- Catches drops from eight wet caps that hang in a charging stand, and slides out forward to be rinsed.
- Datum: x = 0 below the middle of the row of caps, +x forward; heights from the bench.
- Drops fall between x = −36 and 38, on the centre line.
- It rests on a steel floor whose top is at 5 mm and whose front edge is at x = 60. That edge should be hidden.
- The stand's two toes flank it, 78.6 mm apart at the top and 79 mm at the bench. They are 16 mm high; their fronts lean back 3.5 degrees from x = 68 and end in a 6 mm radius. The tray should look continuous with them.
- Back wall: x = −92.3 at height 16.
- It should hold at least 30 ml. 1,000 a year, one per stand.

The tray has to match the moulded toes in shape, so it is injection moulded too, in PC-ABS. No wiring is near it, so a plain grade will do.

Its top is at 16 mm, and its front follows the toes' lean and 6 mm radius. At 77.8 mm across the top it has 0.4 mm of play on each side. The front wall reaches down to 1 mm above the bench, past the steel floor, and hides its edge. The side and rear walls end at 5 mm and stand on the plate.

The dish is 147 × 67 mm and 5 mm deep, far longer than the row of caps, so drops that splash stay in. It holds about 45 ml. Sides that lean out by 30 degrees, 8 mm corners and a rounded floor leave no crevice to scrub. The underside is cored out to 2 mm walls, which keeps the slab from sinking.

A plain front, flush with the toes and only 1 mm clear of the bench, would give nothing to pull: a finger would have to hook into the wet dish. So the middle of the front has an upright fin to pinch, 13 mm high and standing 15 mm out, the one break in the line of toes and tray. It thickens from 1.5 mm at the top to 1.8 mm at its foot, so that the mould's upper half lifts off it as it does off the front. Its outer corner has the toes' 6 mm radius, and any sink behind it is hidden under the tray.

The model, in build123d:

```python
"""Drip tray. It slides in on the floor plate, between the toes; its front wall hides the plate's edge."""

import math
from build123d import *

SHUT_OFF = 3.5  # lean of the toes' fronts in degrees, which the tray's front follows
SHUT_SLOPE = math.tan(math.radians(SHUT_OFF))
FIT = 0.1
DOCK_BACK = -97
DOCK_FRONT = 68
DOCK_SKIRT = 1
DOCK_HALF = 49.5
TOE_X, TOE_TOP = 33, 16
DOCK_SIDE = [(DOCK_FRONT - TOE_TOP * SHUT_SLOPE, TOE_TOP, 6), (TOE_X, TOE_TOP, -3), (21.5, 125, 7), (-50.5, 118.7, -7), (-55.8, 179.5, 6), (-78, 177.6, 8)]
MOUTH_HALF = 39.3
BASE_X = (-93, 60)
BASE_Z = 3
BASE_THICK = 2
TRAY_BACK = -91.5
TRAY_WALL = 2
TRAY_GAP, DISH_X, DISH_HALF, DISH_CORNER, DISH_DEPTH, DISH_SLOPE = 0.4, (-86, 61), 33.5, 8, 5, 30
FIN_REACH, FIN_HEIGHT, FIN_THICK = 15, 13, (1.8, 1.5)  # thickness at foot and top
BASE_TOP = BASE_Z + BASE_THICK


def both_sides(points):
    """The outline that has these points on its right."""
    return [*points, *[(-u, v) for u, v in points[::-1]]]


def tray_body(wall=0):
    """A dished slab that is flush with the toes, or the room under it."""
    (x, z, radius), half = DOCK_SIDE[0], MOUTH_HALF - TRAY_GAP - wall
    with BuildPart() as body:
        with BuildSketch(Plane.XZ) as side:
            Polygon((TRAY_BACK - 0.5 + wall, -10), (DOCK_FRONT + 10 * SHUT_SLOPE - wall, -10), (x - wall, z - wall), (TRAY_BACK + wall, z - wall), align=None)
            fillet(side.vertices().sort_by_distance((x, z, 0))[0], radius - wall)
        extrude(amount=DOCK_HALF, both=True)
        with BuildSketch(Plane.YZ):
            Polygon(*both_sides([(half + 0.25, DOCK_SKIRT), (half, z + 1)]), align=None)
        extrude(amount=DOCK_BACK, both=True, mode=Mode.INTERSECT)
        fillet([e for e in body.edges() if abs(e.center().Y) > 1 and e.center().Z > DOCK_SKIRT + 1 and e.center().X > DISH_X[0]], 0.8)
        with BuildSketch(Plane.XY.offset(z)):
            with Locations((sum(DISH_X) / 2, 0)):
                grow = wall / math.cos(math.radians(DISH_SLOPE))
                RectangleRounded(DISH_X[1] - DISH_X[0] + 2 * grow, 2 * (DISH_HALF + grow), DISH_CORNER + grow)
        extrude(amount=-DISH_DEPTH - wall, taper=DISH_SLOPE, mode=Mode.SUBTRACT)
        floor, *_, brim = body.edges(Select.LAST).group_by(lambda e: round((e @ 0.5).Z, 1))
        fillet(floor, 3 + wall)
        if not wall:
            fillet(brim, 3)
    return body.part


def pull_fin():
    """An upright fin to pinch, in the middle of the front. It thins upward, the way the mould draws."""
    root, end, top = DOCK_FRONT - 2 * TRAY_WALL, DOCK_FRONT + FIN_REACH, DOCK_SKIRT + FIN_HEIGHT
    tip = end - top * SHUT_SLOPE
    with BuildPart() as fin:
        with BuildSketch(Plane.XZ) as side:
            Polygon((root, 0), (end, 0), (tip, top), (root, top), align=None)
            fillet(side.vertices().sort_by_distance((tip, top, 0))[0], DOCK_SIDE[0][2])
        extrude(amount=FIN_THICK[0], both=True)
        with BuildSketch(Plane.YZ):
            Polygon(*both_sides([(FIN_THICK[0] / 2, DOCK_SKIRT), (FIN_THICK[1] / 2, top + 1)]), align=None)
        extrude(amount=end + 5, mode=Mode.INTERSECT)
    return fin.part


with BuildPart() as tray:
    add(tray_body())
    add(pull_fin())  # the room under the slab trims its root
    add(tray_body(TRAY_WALL), mode=Mode.SUBTRACT)
    with BuildSketch(Plane.XZ):
        Polygon((DOCK_BACK, 0), (BASE_X[1] + 1, 0), (BASE_X[1] + FIT, BASE_TOP), (DOCK_BACK, BASE_TOP), align=None)
    extrude(amount=DOCK_HALF, both=True, mode=Mode.SUBTRACT)

result = tray.part
```
